Each guide roller of a small carriage hangs from the carriage on a pin, 1600 a year. Counting upward from the roller's lower face, the pin passes the roller's 5 mm bore for 8 mm and a shim for 1.5 mm, then enters a 5 mm reamed hole. In two places that hole becomes an M5 thread 15 mm up; in the other two the pin leaves through a bush and takes an M5 nut between 18.5 and 21 mm. The table's top is at 23.5 mm. Below the roller a beam's flank stands 4.5 mm from the pin's axis. The roller presses sideways with about 100 N and, in a hard stop, along the axis with 165 N at 7.5 mm radius. With the nut fitted, the pin must be held from above.

The pin is a cantilever, so its plain shank has to carry the bending, not its thread. It is 14 mm long: 8 mm for the roller, 1.5 mm for the shim and 4.5 mm in the reamed seat.

At the seat's mouth the moment is 100 N x 5.5 mm + 165 N x 7.5 mm = 1.8 Nm. On a 4.98 mm shank that makes about 148 MPa, which heat-treated 42CrMo4 bears easily.

The M5 end brings the length under the head to 22 mm. This passes the nut by 1 mm and stays 1.5 mm below the table's top. The head is 8 mm across, so it clears the beam's flank by 0.5 mm, and 4 mm high with a 3 mm hexagon socket.

A second socket, 2.5 mm across flats, is broached into the tip. A key there stops the pin turning while the nut is tightened from above. The rest is turned from bar.

The model, in CadQuery:

```python
"""Roller pin. A fitted screw: plain through the roller and into its seat, M5 beyond. A second socket in the tip holds it from above.

Drawn upside down: z = 0 is the roller's lower face, where the head seats, and what is upward in the carriage runs along -Z here.
"""

import math

import cadquery as cq

LEAD_IN = 0.3
PIN_HEAD_D, PIN_HEAD_H, PIN_D, PIN_L, PIN_TIP = 8, 4, 4.98, 22, 0.5
PIN_KEY, PIN_TIP_KEY, PIN_SOCKET = 3, 2.5, 2.5


def facing(point, way):
    """A plane at point whose z looks along way."""
    return cq.Plane(origin=point, xDir=(1, 0, 0), normal=way)


pin = (
    cq.Workplane("XY")
    .circle(PIN_HEAD_D / 2)
    .extrude(PIN_HEAD_H)
    .union(cq.Workplane("XY").circle(PIN_D / 2).extrude(-PIN_L))
)
pin = pin.faces(">Z").edges().chamfer(LEAD_IN)
pin = pin.faces("<Z").edges().chamfer(PIN_TIP)

for end, key in ((facing((0, 0, PIN_HEAD_H), (0, 0, 1)), PIN_KEY), (facing((0, 0, -PIN_L), (0, 0, -1)), PIN_TIP_KEY)):
    socket = cq.Workplane(end).polygon(6, key / math.cos(math.pi / 6)).extrude(-PIN_SOCKET)
    bore = cq.Workplane(end).circle(key / 2 + 0.05).extrude(-(PIN_SOCKET + 0.5))
    pin = pin.cut(socket).cut(bore)

result = pin
```
